- Inside a dispensing pump, water that seeps in at the top rear seam can run down the rear panel to the sockets and circuit board. This seal stops it at the inner drip roof.
- It fills the gap between the roof's upright rear flange and the panel, which are parallel and 2.5 mm apart.
- The flange's flat face is 78 mm wide and 12 mm high; its centre is the datum.
- Two round standoffs, 4.2 mm across, bridge the gap 22 mm left and right of the datum. They take the whole force of the panel's two screws there.
- Vents in the panel begin 7.3 mm below the datum and must stay open.
- The panel comes off for service, and the seal should come away with it.
- Drips and traces of 70 % ethanol, 0 to 40 °C, no moving parts.
- 300 a year; there is no tooling budget.

The gap is fixed by metal standoffs, so the seal only has to be soft and thicker than the gap. It is closed-cell EPDM foam, which does not soak up the drips it stops and withstands the ethanol. Unlike neoprene or PVC foam, it gives off no hydrogen chloride under the laser that cuts it.

- **Thickness:** 3.5 mm, squeezed to 2.5 mm. That is 29 %, enough to press on both faces, while the standoffs keep the screws from crushing it further.
- **Outline:** 78 × 12 mm, the whole flat of the flange. Its lower edge stays 1.3 mm above the vents.
- **Holes:** two of 5 mm, which clear the 4.2 mm standoffs by 0.4 mm all round. The foam is not pinched under their ends, and 3.5 mm of it remains above and below each hole.
- **Fixing:** one face is self-adhesive and sticks to the rear panel, so the strip stays in place while the panel is fitted and comes off with it.

The strip is laser-cut from sheet, which saves a cutting die.

The part in build123d (millimetres):

```python
"""Roof gasket. y is the height above the foot of the case: the brief's datum is at (0, 123.5). The face at z = 0 sticks to the rear panel."""

from build123d import *

HEIGHT = 148
SHEET, BEND_R = 1.5, 1.5
FOLD = SHEET + BEND_R
TAB_XS = (-22, 22)
FLANGE_H = 15
FLANGE_HOLE_H = 9
ROOF_X = 39
ROOF_Z = HEIGHT - FLANGE_H - 0.5
GASKET_T = 3.5
ROOF_SCREW_Z = ROOF_Z - FLANGE_HOLE_H
CLINCH_D = 4.2
ROOF_NUTS = [(x, ROOF_SCREW_Z) for x in TAB_XS]


def span(xs, ys, radius=0, mode=Mode.ADD):
    """A rectangle between two pairs of limits."""
    with Locations((sum(xs) / 2, sum(ys) / 2)):
        size = abs(xs[1] - xs[0]), abs(ys[1] - ys[0])
        return RectangleRounded(*size, radius, mode=mode) if radius else Rectangle(*size, mode=mode)


with BuildPart() as gasket:
    with BuildSketch():
        span((-ROOF_X, ROOF_X), (ROOF_Z - FLANGE_H, ROOF_Z - FOLD), 1)
        with Locations(*ROOF_NUTS):
            Circle(CLINCH_D / 2 + 0.4, mode=Mode.SUBTRACT)
    extrude(amount=GASKET_T)

result = gasket.part
```
